Please design the cap of an outrunner motor's rotor. It joins shaft, magnet ring and propeller, and turns at up to 46,200 rpm unloaded, with 0.15 N m at peak. Heights are from the motor's mounting face.

The shaft has a 5.23 mm seat from 14.3 to 17.5 mm, with a 7.6 mm collar under it. The propeller's plastic hub is clamped down on this part at 17.5 mm and must not slip. A steel ring, 26.5 mm bore and 29 mm outside, comes up from below to 13.6 mm and must run true with the shaft. Inside it sit 14 magnets, each 4.4 mm wide, with their upper ends at 12.4 mm; they need even spacing while their glue sets.

The still stator core inside the magnets is 23 mm across and reaches up to 12.3 mm. Its winding, which is narrower, reaches up to 13.9 mm and needs air through the cap. Keep the inertia low. 1,200 a year.

At this speed everything must run true, so the cap is turned from bar, and its openings are milled. 7075-T6 is light, and it is strong enough to hold press fits.

The bore is 5.2 mm for the 5.23 mm shaft seat. Peak torque is only 58 N at that radius. A short hub rests on the collar. Below, a 26.57 mm spigot, 2 mm long, presses into the steel ring. Fourteen pockets, 4.5 mm wide and 0.8 mm deep, are cut into its end, and the lips between them space the magnets.

The roof's underside is at 14.7 mm, 0.8 mm above the winding. Three large windows and three groups of three slots let air through and take out weight; the ribs between them carry the torque.

Nine shallow radial grooves, 0.15 mm deep, are cut in the propeller seat. The plastic hub is pressed into them, which helps the clamping to hold it.

The model, in CadQuery:

```python
"""Bell top."""

import math
import cadquery as cq

LEAD_IN = 0.3
RING_D = 29
Z_BELL = 13.6
RING_BORE = 26.5  # the wall carries the magnets' flux at under 1.7 T
POLES = 14
SPIGOT_H, LIP_H, MAGNET_POCKET_W = 2, 0.8, 4.5  # lips on the spigot space the magnets
RING_PRESS = 0.07
BELL_INSIDE_D, BELL_ROOF, BELL_HUB_D, BELL_BORE, Z_HUB = 23.6, 14.7, 9, 5.2, 14.3
SEAT_D, Z_SEAT, DOME_TOP, DOME_EDGE, DOME_R = 13.2, 17.5, 17.1, 16, 2
Z_LEDGE, SPOKE_GROUPS = 14.4, 3
SLOT_W, SLOT_PITCH, SLOT_FROM, SLOT_TO = 2.6, 3.5, 6.9, 13.5
WINDOW_RIB, WINDOW_FROM, WINDOW_R = 6.2, 7.6, 1.5
GRIP_GROOVES, GRIP_FROM, GRIP_TO, GRIP_BALL, GRIP_DEPTH = 9, 3.6, 5.8, 1, 0.15


def polar(r, angle):
    return r * math.cos(math.radians(angle)), r * math.sin(math.radians(angle))


def on_arm(angle, along, across):
    (x, y), (u, v) = polar(along, angle), polar(across, angle + 90)
    return x + u, y + v


def bell_window():
    """The large window between two groups of slots, about +x; it runs out through the rim."""
    half, far = 180 / SPOKE_GROUPS, RING_D / 2 + 2
    along = (WINDOW_FROM - WINDOW_RIB * math.sin(math.radians(half))) / math.cos(math.radians(half))
    inner, outer = on_arm(half, along, -WINDOW_RIB), on_arm(half, far, -WINDOW_RIB)
    return (
        cq.Workplane("XY", origin=(0, 0, Z_LEDGE))
        .polyline([inner, (inner[0], -inner[1]), (outer[0], -outer[1]), (far, -outer[1]), (far, outer[1]), outer])
        .close()
        .extrude(Z_SEAT - Z_LEDGE)
        .edges("|Z")
        .fillet(WINDOW_R)
    )


def bell_slots():
    """One group of slots about +x: the centres of each slot's two ends."""
    r0, r1 = SLOT_FROM + SLOT_W / 2, SLOT_TO - SLOT_W / 2
    return [((math.sqrt(r0**2 - y**2), y), (math.sqrt(r1**2 - y**2), y)) for y in (-SLOT_PITCH, 0, SLOT_PITCH)]


bore, spigot, foot, c = BELL_BORE / 2, (RING_BORE + RING_PRESS) / 2, Z_BELL - SPIGOT_H, LEAD_IN
body = (
    cq.Workplane("XZ")
    .polyline([(bore + c, Z_HUB), (BELL_HUB_D / 2, Z_HUB), (BELL_HUB_D / 2, BELL_ROOF), (BELL_INSIDE_D / 2, BELL_ROOF), (BELL_INSIDE_D / 2, foot),
               (spigot - c, foot), (spigot, foot + c), (spigot, Z_BELL), (RING_D / 2, Z_BELL), (RING_D / 2, DOME_EDGE), (SEAT_D / 2, DOME_TOP),
               (SEAT_D / 2, Z_SEAT), (bore, Z_SEAT), (bore, Z_HUB + c)])
    .close()
    .revolve(360, (0, 0), (0, 1))
    .edges(cq.selectors.NearestToPointSelector((0, 0, DOME_EDGE)))
    .fillet(DOME_R)
)

openings = bell_window().rotate((0, 0, 0), (0, 0, 1), 180 / SPOKE_GROUPS)
for (x0, y), (x1, _) in bell_slots():
    openings = openings.union(
        cq.Workplane("XY", origin=(0, 0, Z_LEDGE))
        .pushPoints([((x0 + x1) / 2, y)])
        .slot2D(x1 - x0 + SLOT_W, SLOT_W)
        .extrude(Z_SEAT - Z_LEDGE)
    )
for i in range(SPOKE_GROUPS):
    body = body.cut(openings.rotate((0, 0, 0), (0, 0, 1), i * 360 / SPOKE_GROUPS))

magnet_pockets = (
    cq.Workplane("XY", origin=(0, 0, foot))
    .polarArray(BELL_INSIDE_D / 2 + 1, 0, 360, POLES)
    .rect(5, MAGNET_POCKET_W)
    .extrude(LIP_H)
)
body = body.cut(magnet_pockets)

# Grooves that bite into the propeller's hub
ball = GRIP_BALL / 2
round_r = ball - 0.01
groove = (
    cq.Workplane("XZ", origin=(0, 0, Z_SEAT + ball - GRIP_DEPTH))
    .moveTo(GRIP_FROM - ball, 0)
    .lineTo(GRIP_FROM - ball, ball - round_r)
    .tangentArcPoint((GRIP_FROM - ball + round_r, ball), relative=False)
    .lineTo(GRIP_TO + ball - round_r, ball)
    .tangentArcPoint((GRIP_TO + ball, ball - round_r), relative=False)
    .lineTo(GRIP_TO + ball, 0)
    .close()
    .revolve(360, (0, 0), (1, 0))
)
for i in range(GRIP_GROOVES):
    body = body.cut(groove.rotate((0, 0, 0), (0, 0, 1), i * 360 / GRIP_GROOVES))

result = body
```
